The drive pinion of our rail vehicle sits on a splined shaft and must not creep off it. Design the piece between the pinion and the one M20 screw in the shaft's end.

Take the pinion's outer face as zero. The splined bore opens there with 72 mm across its grooves. The shaft ends 1 mm below the face, and its thread is 54 mm deep. A ring of 24 mm holes, centred on a 215 mm circle, goes through the pinion; a key must still pass through them to the gearbox's screws. The teeth are straight, so they push nothing along the shaft, but the drive reverses and brakes all day. Floor dust gets everywhere. One per vehicle, 12 a year.

A plain thick washer is enough, since straight teeth give no thrust and the screw only keeps the pinion against its shoulder. Each reversal still rocks the pinion through the spline's play and could work the screw loose, so the screw is set with medium-strength thread lock.

It must rest on the pinion, not on the shaft. The shaft ends 1 mm short, so any disc that spans the 72 mm bore does so. With 100 mm outside diameter it overlaps the pinion by 14 mm all round. The key holes begin 95.5 mm from the axis, well beyond its 50 mm radius, so it can stay in place while the gearbox's screws are turned.

The hole is 22 mm for the M20 screw. The thickness is 12 mm, because the disc bridges from the screw's head to the rim of the bore. A 60 mm screw then reaches 47 mm into the 54 mm thread.

It is turned from C45 round bar and drilled, with its edges broken by 1 mm.

The part in CadQuery (millimetres):

```python
"""Pinion washer."""

import cadquery as cq

CLEAR = {6: 6.6, 8: 9, 10: 11, 12: 13.5, 16: 17.5, 20: 22}
EDGE = 1  # lead-in on turned edges
PINION_WASHER = (100, 12)


def bushing(inner, outer, long, edge=EDGE):
    return (
        cq.Workplane("XY")
        .circle(outer / 2)
        .circle(inner / 2)
        .extrude(long)
        .edges("%CIRCLE")
        .chamfer(edge)
    )


result = bushing(CLEAR[20], *PINION_WASHER)
```
